Between the two wheels on each side of a tracked pool cleaner, 204 mm apart with faces 142 mm across, a plate must cover the gap and keep the rubber track from sagging inward; 60,000 are needed a year. From the middle between the axles, and outward from the pads on the hull's side, the track lies from 2.5 to 30 mm out with its tooth tips 68 mm above and below, and the hull offers four 7.2 mm cups, from 0.5 mm below the pads to 1.5 mm above them, 12 mm to each side at 16 mm up and 38 mm down. It also has two slots 11 mm down, 12.4 mm high and 2.8 mm wide, with their outer edges 14 mm from the middle and the wall's inner face 4.2 mm in. Set down full of water on a pool's edge, the machine presses 55 N up on one plate, in sun and chlorine.

The track needs support just inside its teeth, so two 2 mm rails, 132 mm long, run 0.5 to 0.8 mm from the tooth tips. Three short ribs back each rail. The outline follows the wheel faces with 1 mm of clearance, and a 7 mm deep pocket stiffens the visible face.

Four hollow posts stand in the hull's cups and take the 55 N sideways. At 14 N each over 22 mm, a 7 mm post with a 4.4 mm bore sees about 10 MPa.

The posts carry the load sideways, but it acts on the rail about 16 mm further out than the cups and so tilts the plate. The upper posts then press on the hull, and the fastening, 27 mm lower, must hold 55 x 16 / 27 = 33 N besides keeping the plate from falling off. Two hooks do that without screws. They are 1.8 mm thick and about 26 mm long, and springing their 0.8 mm barbs through the slots strains them by only 0.3%. Holding 16 N each, 1.3 mm off their middle, they see about 4 MPa. I mould the plate in ASA for the sun, with one slide for each hook.

The model, in build123d:

```python
"""Side plate. The origin lies midway between the axles, level with the pads on the hull's side; x is up, z outward."""

import math
from functools import cache
from build123d import *

WALL = 2.5  # of the large mouldings
DRAFT = 1
SIDES = (1, -1)  # left, right
WHEELBASE, AXLE_Z, PAD_X = 204, 77, 122  # between the axles; their height, and the pads' distance from the middle, in the whole machine
FACE_R = 71
PLATE_Z, PLATE_HALF, POCKET_HALF, POCKET_R, POCKET_DEEP = 31.3, 67.6, 49, 77.5, 7  # side plate
PLATE_POSTS = [(up, along) for up in (-38, 16) for along in (-12, 12)]  # they stand in cups on the chassis
HOOK_AT, HOOK, HOOK_BARB = (-11, 14), (12, 1.8), 0.8  # two hooks snap through the chassis' wall: place of the outer face, width and thickness
SEAM_Z = 108
SIDE_X = 121
SIDE_LEAN = 0.8


def side_x(z):
    """The chassis' side at this height."""
    return SIDE_X - (SEAM_Z - z) * math.tan(math.radians(SIDE_LEAN))


SEAM = (SEAM_Z, SIDE_X, -174.5, -168, 5, SIDE_X, 176, 152, 42, 1.05)


def slope(degrees):
    return math.tan(math.radians(degrees))


def corners(points):
    """Each corner (x, y[, radius]) of a closed outline, with the unit vectors to the corner before and after it."""
    spots = [Vector(p[0], p[1]) for p in points]
    for k, p in enumerate(points):
        yield spots[k], (spots[k - 1] - spots[k]).normalized(), (spots[(k + 1) % len(spots)] - spots[k]).normalized(), p[2] if len(p) > 2 else 0


def wire(points, plane=Plane.XY):
    """The closed outline through these corners, rounded where a corner has a radius."""
    ends = []
    for at, back, on, radius in corners(points):
        half = math.radians(back.get_angle(on)) / 2
        run, inward = radius / math.tan(half), (back + on).normalized() if radius else back
        ends.append((at + back * run, at + inward * (radius / math.sin(half) - radius), at + on * run, radius))
    edges = []
    for (first, middle, last, radius), following in zip(ends, ends[1:] + ends[:1]):
        if radius:
            edges.append(Edge.make_three_point_arc(first, middle, last))
        edges.append(Edge.make_line(last, following[0]))
    return plane * Wire(edges)


def inset(points, by):
    """The same outline drawn smaller all round."""
    hand = math.copysign(1, sum(a[0] * b[1] - a[1] * b[0] for a, b in zip(points, points[1:] + points[:1])))
    moved = []
    for at, back, on, radius in corners(points):
        before, after = Vector(back.Y, -back.X) * hand, Vector(-on.Y, on.X) * hand
        to = at + (before + after) * (by / (1 + before.dot(after)))
        convex = math.copysign(1, on.cross(back).Z * hand)
        moved.append((to.X, to.Y, max(radius - by * convex, 0.4) if radius else 0))
    return moved


def oblong(x, y, long, wide, radius=0):
    return [(x + a * long / 2, y + b * wide / 2, radius) for a, b in ((1, -1), (1, 1), (-1, 1), (-1, -1))]


def drafted(points, z0, z1, draft=DRAFT, plane=Plane.XY):
    """A prism that has this outline at z0 and narrows by the draft toward z1."""
    if not draft:
        return Solid.extrude(Face(wire(points, plane.offset(z0))), plane.z_dir * (z1 - z0))
    return Solid.make_loft([wire(points, plane.offset(z0)), wire(inset(points, abs(z1 - z0) * slope(draft)), plane.offset(z1))], ruled=True)


def across(points, x0, x1, draft=0):
    """An outline in (y, z), drawn out along x."""
    return drafted(points, x0, x1, draft, Plane.YZ)


def peg(x, y, d, z0, z1, draft=DRAFT, plane=Plane.XY):
    """A boss or core pin: d across at z0, narrowing by the draft toward z1."""
    foot = Plane(plane.from_local_coords((x, y, z0)), x_dir=plane.x_dir, z_dir=plane.z_dir * math.copysign(1, z1 - z0))
    high = abs(z1 - z0)
    return Solid.make_cone(d / 2, d / 2 - high * slope(draft), high, foot) if draft else Solid.make_cylinder(d / 2, high, foot)


def wall_inside(z):
    return side_x(z) - WALL * SEAM[-1]


HOOK_SEAT = wall_inside(AXLE_Z + HOOK_AT[0]) - PAD_X


def waist(half, radius, corner, z):
    """The outline between two circles about the axles, cut off above and below."""
    reach = WHEELBASE / 2 - math.sqrt(radius ** 2 - half ** 2)
    edges = [edge for side in SIDES for edge in (Edge.make_three_point_arc((-half, side * reach), (0, side * (WHEELBASE / 2 - radius)), (half, side * reach)), Edge.make_line((side * half, -reach), (side * half, reach)))]
    face = Face(Wire(edges))
    return face.fillet_2d(corner, face.vertices()).outer_wire().moved(Pos(0, 0, z))


def plate_pocket(t=0.0):
    return Solid.make_loft([waist(POCKET_HALF + 0.5 + t, POCKET_R - 0.5 - t, 5.5 + t, PLATE_Z + 1 - t / 2), waist(POCKET_HALF - 4 + t, POCKET_R + 4.5 - t, 3 + t, PLATE_Z - POCKET_DEEP - t)], ruled=True)


@cache
def make_side_plate():
    t, floor = 2.2, PLATE_Z - POCKET_DEEP
    with BuildPart() as plate:
        add(Solid.make_loft([waist(PLATE_HALF, FACE_R + 1, 0.8, PLATE_Z - t), waist(PLATE_HALF - 0.1, FACE_R + 1.1, 0.75, PLATE_Z)], ruled=True))
        add(plate_pocket(t))
        add(plate_pocket(), mode=Mode.SUBTRACT)
        # rails that carry the track between the wheels, hollow posts that take their load, and two hooks
        add([drafted(oblong(side * (PLATE_HALF - 1.15), 0, 2, 132), PLATE_Z - t + 0.5, 3, 0.5) for side in SIDES])
        add([drafted(oblong(side * (PLATE_HALF - 7), y, 11, 1.6), PLATE_Z - t + 0.5, 8, 0.5) for side in SIDES for y in (-34, 0, 34)])
        add([peg(x, y, 7, -0.5, floor - 1, -0.5) for x, y in PLATE_POSTS])
        add([peg(x, y, 4.4, -0.5, floor - t, 0.5) for x, y in PLATE_POSTS], mode=Mode.SUBTRACT)
        (up, y), (wide, thick), catch = HOOK_AT, HOOK, HOOK_SEAT - 0.1
        hook = across([(y, floor - 1), (y, catch), (y + HOOK_BARB, catch), (y + HOOK_BARB, catch - 0.5), (y - 0.4, catch - 3.5), (y - thick + 0.3, catch - 3.5), (y - thick, floor - 1)], up - wide / 2, up + wide / 2)
        add([hook, hook.mirror(Plane.XZ)])
    return plate.part


result = make_side_plate()
```
